- Closes the belt room on the right side of a robot's forearm against welding spatter.
- Datum: the wrist's bending axis, and the machined rim on the forearm, 10 mm wide, that the cover sits on. Points are (behind, above) the axis in mm.
- Outline of the rim: a 57 mm radius about the axis, then corners at (22, 56), (168, 116), (323, 116), (323, 16), (183, 14) and (50, −33). The corners at (168, 116) and (183, 14) are swept with radii of 440 and 300 mm.
- M4 threads at (316, 109), (141, 95.5), (−3, 51.5), (−27.5, −43.5), (153, 8.5) and (316, 23).
- Inside: a pulley 49.6 mm across on the axis, standing 13.5 mm above the rim; a motor shaft at (205, 74), 13 mm above it.
- Room outward: 30 mm from the rim. Screw heads must be sunk.
- 300 a year.

The pulley needs 13.5 mm and 30 are allowed. I take 18 mm, to keep the forearm slim between workpieces. The swept outline would need press tools in sheet metal, so the cover is sand cast in A356.

The skin is 3.5 mm thick, and the edge is nearly 11 mm wide to sit on the forearm's rim and hold the screws. The outer edge slopes inward over its last 9 mm and is rounded where the slope begins, so that it glances off a frame.

A raw cast surface would pass the pulley by only about 1 mm, and castings vary. A 54 mm circle is therefore milled inside, which assures 1.5 mm and leaves 3 mm of skin. Otherwise only the rim and the six screw holes are machined. Counterbores of 8 mm sink the heads. They lie in the slope, and a cylinder head, 4 mm high, would stand about 0.6 mm out of it at its outer side. The screws are therefore M4 x 16 with button heads (ISO 7380), 7.6 mm across and 2.2 mm high, which lie below the slope. The joint is closed with sealant, so there is no groove for a gasket.

The part in CadQuery (millimetres):

```python
"""Right cover.

The wrist's bending axis runs along y at x = -593, z = 0, and the forearm's rim lies at y = 80; +x is backward, +y outward and z up.
"""

import math
import cadquery as cq

STOCK, DRAFT, PRINT = 2.5, 1.2, 25  # machining stock, draft in degrees, length of a core's print
CLEAR = {3: 3.4, 4: 4.5, 5: 5.5, 6: 6.6, 8: 9, 10: 11, 12: 13.5}
FORE_LENGTH = 593


def disc(u, v, radius):
    """An outline's round end, by its centre; the other entries are corners (u, v, radius)."""
    return u, v, radius, "centre"


def arcs_of(points, inset=0):
    """The arcs (start, middle, end) of a counter-clockwise outline; straight lines join them."""
    lines = []
    for a, b in zip(points, points[1:] + points[:1]):
        ra, rb = (p[2] if len(p) > 3 else 0 for p in (a, b))
        heading = math.atan2(b[1] - a[1], b[0] - a[0]) - math.asin((rb - ra) / math.dist(a[:2], b[:2]))
        lines.append(heading)
    arcs = []
    for k, p in enumerate(points):
        before, after = lines[k - 1], lines[k]
        turn = (after - before) % math.tau if len(p) > 3 else (after - before + math.pi) % math.tau - math.pi
        radius, (u, v) = math.copysign(p[2], turn), p[:2]
        outward = [(math.sin(before + turn * t), -math.cos(before + turn * t)) for t in (0, 0.5, 1)]
        if len(p) == 3:
            if radius - inset < 2 and turn > 0 and inset > 0:
                radius = inset + 2
            u -= outward[1][0] * radius / math.cos(turn / 2)
            v -= outward[1][1] * radius / math.cos(turn / 2)
        arcs.append([(u + n[0] * (radius - inset), v + n[1] * (radius - inset)) for n in outward])
    return arcs


def outline(points, inset=0):
    """The sketch of an outline with rounded corners, drawn in by inset."""
    first, *others = arcs_of(points, inset)
    sketch = cq.Workplane("XZ").moveTo(*first[0]).threePointArc(first[1], first[2])
    for start, middle, end in others:
        sketch = sketch.lineTo(*start).threePointArc(middle, end)
    return sketch.close()


def across(sketch, y0, y1, draft=None):
    """A side view (x, z) extruded outward from y0 to y1."""
    return sketch.extrude(y1 - y0, taper=draft).mirror("XZ").translate((0, y0, 0))


FORK_R = 57
FORE_HALF = 80
FORE_RIM = 10
COVER_FACE = 98
FORE_SIDE = [(-270, 16, 10), (-270, 116, 10), (-425, 116, 440), (-571, 56, 14), disc(-FORE_LENGTH, 0, FORK_R), (-543, -33, 14), (-410, 14, 300)]
COVER_HOLES = [(-277, 109), (-452, 95.5), (-596, 51.5), (-620.5, -43.5), (-440, 8.5), (-277, 23)]
SCREW_SIZE, SCREW_GRIP = 4, 8  # button heads, to lie below the slope
PULLEY_RELIEF, PULLEY_RELIEF_Y = 54, COVER_FACE - 3  # milled inside the cover, over the driven pulley


def cover_form():
    rim, bevel = FORE_HALF - STOCK, 89
    side = across(outline(FORE_SIDE, 0.3), rim, bevel, DRAFT)
    slope = across(outline(FORE_SIDE, 0.3 + (bevel - rim) * math.tan(math.radians(DRAFT))), bevel, COVER_FACE, 38)
    bevel_edges = cq.selectors.BoxSelector((-700, bevel - 0.1, -100), (-200, bevel + 0.1, 150))
    return side.union(slope).edges(bevel_edges).fillet(6)


def cover_core():
    return across(outline(FORE_SIDE, FORE_RIM + 1), FORE_HALF - STOCK - PRINT, COVER_FACE - 3.5)


part = cover_form().cut(cover_core())

# The rim, milled flat
part = part.cut(cq.Workplane("XY").box(500, FORE_HALF, 250, centered=False).translate((-700, 0, -100)))

part = part.cut(
    cq.Workplane("XZ", origin=(-FORE_LENGTH, PULLEY_RELIEF_Y, 0)).circle(PULLEY_RELIEF / 2).extrude(STOCK)
)

# Screw holes and their counterbores
part = part.cut(
    cq.Workplane("XZ", origin=(0, FORE_HALF - 0.5, 0))
    .pushPoints(COVER_HOLES)
    .circle(CLEAR[SCREW_SIZE] / 2)
    .extrude(-(SCREW_GRIP + 1))
)
part = part.cut(
    cq.Workplane("XZ", origin=(0, FORE_HALF + SCREW_GRIP, 0))
    .pushPoints(COVER_HOLES)
    .circle(8 / 2)
    .extrude(-40)
)

result = part
```
